A vacuum pad holds stone slabs, flat or upright. Upright, up to 125 kg hangs purely by friction, so the pad's face needs a coefficient of about 0.5 on dry, clean stone. That facing is your part.

It lies on a flat aluminium disc. Measured from the disc's centre:
- The seal's inner flap begins at 145 mm radius and stands 1.5 mm above the disc. The slab must land on the facing, not on the flap.
- The air port is 68 mm from the centre, under a 20 mm strainer disc, 0.5 mm thick.

Air has to reach the port from the whole face, even with the slab pressed on by 6.2 kN. Expect stone dust and oil traces. The depot may have to replace a worn facing. We need 150 a year and will not pay for another mould.

Friction and a flat shape point to plain rubber sheet. NBR stands traces of oil, and a steel-rule die cuts the outline and all openings in one stroke, without a mould. The facing is glued to the disc.

It is 2 mm thick, so it stands 0.5 mm above the seal's flap and takes the slab. At 270 mm diameter it leaves a ring 10 mm wide inside the flap.

Sixteen flutes, 8 mm wide, run out to the edge. Eight start 30 mm from the centre. The other eight lie between them and start at 85 mm, where the gaps have grown wide. All open into the outer ring, which joins them. One long flute runs through the port, so air from any flute gets there. A 22 mm hole clears the strainer.

About 47,000 mm² of rubber remains. Under 6.2 kN that is 0.13 MPa, a light load for the sheet.

The model, in CadQuery:

```python
"""Fluted insert."""

import cadquery as cq

INSERT_D, INSERT_T, FLUTE_W, FLUTES, FLUTE_FROM = 270, 2, 8, 8, (30, 85)
PAD_PORT_Z, SCREEN_D = 68, 20

disc = cq.Workplane("XY").circle(INSERT_D / 2).extrude(INSERT_T)

for start, turn in zip(FLUTE_FROM, (0, 180 / FLUTES)):
    flutes = (
        cq.Workplane("XY")
        .polarArray(start + INSERT_D / 4, turn, 360, FLUTES)
        .slot2D(INSERT_D / 2, FLUTE_W)
        .extrude(INSERT_T)
    )
    disc = disc.cut(flutes)

port = (
    cq.Workplane("XY")
    .center(0, PAD_PORT_Z)
    .circle(SCREEN_D / 2 + 1)
    .extrude(INSERT_T)
)

result = disc.cut(port)
```
